Two M4 terminals on top of a transformer need a finger-safe cover that an inspector can see through and seal. It pushes on and pulls off by hand.

Datum is the centre of the floor it stands on; mm. It fits between two rails 26 apart. At the middle of each rail's foot is a recess 9.6 long, 2.4 high and 0.9 deep, and beside the floor a 2 x 1.2 eye for a sealing wire. The terminals stand at ±17.8 along the rails. Their screw heads, 8 across, reach 9.2 above the floor, or 11.5 when loosened for a wire. Ribs round each terminal's nut, 11.1 wide and 2.4 high, run out to both rails.

Wires of up to 4 mm², with lugs up to 9.5 wide, arrive across the rear rail. Plastic to V-0. 20,000 a year.

Seeing the screws through the seal calls for clear polycarbonate, moulded in a polished tool. The wall is 1.2 mm.

Two hoods, 21 wide and 17.5 high, stand over the terminals, with a lower bridge of 9 between them. The cover is 25.6 deep, which leaves 0.2 at each rail. Arches 10 wide on the rear face open to the mouth, so the cover drops over wires already connected.

A barb, 9 wide, on each side of the bridge enters the rail's recess with 0.7 of bite. Slits beside it free an arm that can bend. The barb's lead is 33° for pushing on, and its back 56°, so a firm pull cams it out.

Notches clear the nut ribs and the sealing wire. A lug on the bridge, 2 thick with a 2 mm hole, takes the seal.

The model, in build123d:

```python
"""Terminal cover."""

from math import radians, tan
from build123d import *

WINDOW_Y = 60
LIMB = 27
TOP = WINDOW_Y + LIMB
HALF = 17
WALL, ROOT_R = 2, 0.5
DRAFT, RIB_DRAFT, SHUT_OFF = 1, 0.5, 3
FIT = 0.2
PLAY = 0.3
RAIL_IN = 13
SEAT = TOP + 0.5  # the floor between the rails
TERMINAL_X = 17.8
CHEEK_H = 3  # ribs that trap a terminal's nut
HOOD_W, HOOD_H, HOOD_CHAMFER, BRIDGE_H, COVER_T = 21, 17.5, 4, 9, 1.2
COVER_HALF = RAIL_IN - FIT
COVER_Y = SEAT + COVER_HALF * tan(radians(RIB_DRAFT))
ENTRY_W, ENTRY_AXIS = 10, 8
LUG_W, LUG_H, LUG_T, LUG_SIDE, LUG_HOLE = 9, 6, 2, 75, 2
SEAL_W, SEAL_H = 2, 1.2  # the seal wire runs through the lug and back through both rails
BARB_W, BARB_OUT, BARB_TIP, BARB_BACK, BARB_L = 9, 0.9, 1.4, 0.6, 2.4  # ramps of 33 degrees on and 56 off
SLIT_W, SLIT_L, SLIT_PITCH = 2.2, 4, 12
NUT_AF = 7
ON_BASE = (Align.CENTER, Align.MIN)


def arch(width, axis):
    """A round-topped opening on y = 0, flared to leave its mould."""
    foot = width / 2 + axis * tan(radians(SHUT_OFF))
    with BuildSketch() as opening:
        with BuildLine():
            Polyline((-width / 2, axis), (-foot, 0), (foot, 0), (width / 2, axis))
            CenterArc((0, axis), width / 2, 0, 180)
        make_face()
    return opening.sketch


def cover_form(inset=0):
    """Two eight-sided hoods and the bridge between them, solid, the mouth on z = 0."""
    with BuildPart() as form:
        with BuildSketch() as hoods:
            with GridLocations(2 * TERMINAL_X, 0, 2, 1):
                Rectangle(HOOD_W - 2 * inset, 2 * (COVER_HALF - inset))
            chamfer(hoods.vertices(), HOOD_CHAMFER - inset / 2)
        extrude(amount=HOOD_H - inset, taper=DRAFT)
        fillet(form.edges().group_by(Axis.Z)[-1], ROOT_R if inset else COVER_T)
        with BuildSketch():
            Rectangle(2 * TERMINAL_X, 2 * (COVER_HALF - inset))
        extrude(amount=BRIDGE_H - inset, taper=DRAFT)
    return form.part


def cover_openings():
    entry = arch(ENTRY_W, ENTRY_AXIS)
    with BuildPart() as openings:
        with BuildSketch(Plane.XZ):  # wire entries, on the rear face
            with GridLocations(2 * TERMINAL_X, 0, 2, 1):
                add(entry)
        extrude(amount=-HALF)
        with BuildSketch():  # slits that free the two snap arms, each with a strip of the bridge's roof
            with GridLocations(SLIT_PITCH, 2 * COVER_HALF, 2, 2):
                Rectangle(SLIT_W, 2 * SLIT_L)
        extrude(amount=BRIDGE_H, taper=SHUT_OFF)
        with BuildSketch(Plane.XZ):  # notches over the nuts' cheeks and the seal wire
            with GridLocations(2 * TERMINAL_X, 0, 2, 1):
                Trapezoid(NUT_AF + 2 * (WALL + FIT + PLAY), TOP + CHEEK_H + PLAY - COVER_Y, 90 - SHUT_OFF, align=ON_BASE)
            Trapezoid(SEAL_W + PLAY, SEAL_H, 90 - SHUT_OFF, align=ON_BASE)
        extrude(amount=HALF, both=True)
    return openings.part


with BuildPart() as cover:
    add(cover_form())
    add(cover_form(COVER_T), mode=Mode.SUBTRACT)
    with BuildSketch(Plane.YZ):  # barbs
        with Locations((COVER_HALF, 0)):
            Polygon((-PLAY, 0), (0, 0), (BARB_OUT, BARB_TIP), (BARB_OUT, BARB_L - BARB_BACK), (0, BARB_L), (-PLAY, BARB_L), align=None)
        mirror(about=Plane.YZ)
    extrude(amount=BARB_W / 2, both=True)
    add(cover_openings(), mode=Mode.SUBTRACT)
    with BuildPart():  # sealing lug
        with BuildSketch(Plane.XY.offset(BRIDGE_H)):
            Rectangle(LUG_W, LUG_T)
        extrude(amount=LUG_H, taper=DRAFT)
        with BuildSketch(Plane.XZ):
            with Locations((0, BRIDGE_H + LUG_H / 2)):
                Trapezoid(LUG_W, LUG_H, LUG_SIDE)
                Circle(LUG_HOLE / 2, mode=Mode.SUBTRACT)
        extrude(amount=LUG_T, both=True, mode=Mode.INTERSECT)

result = cover.part
```
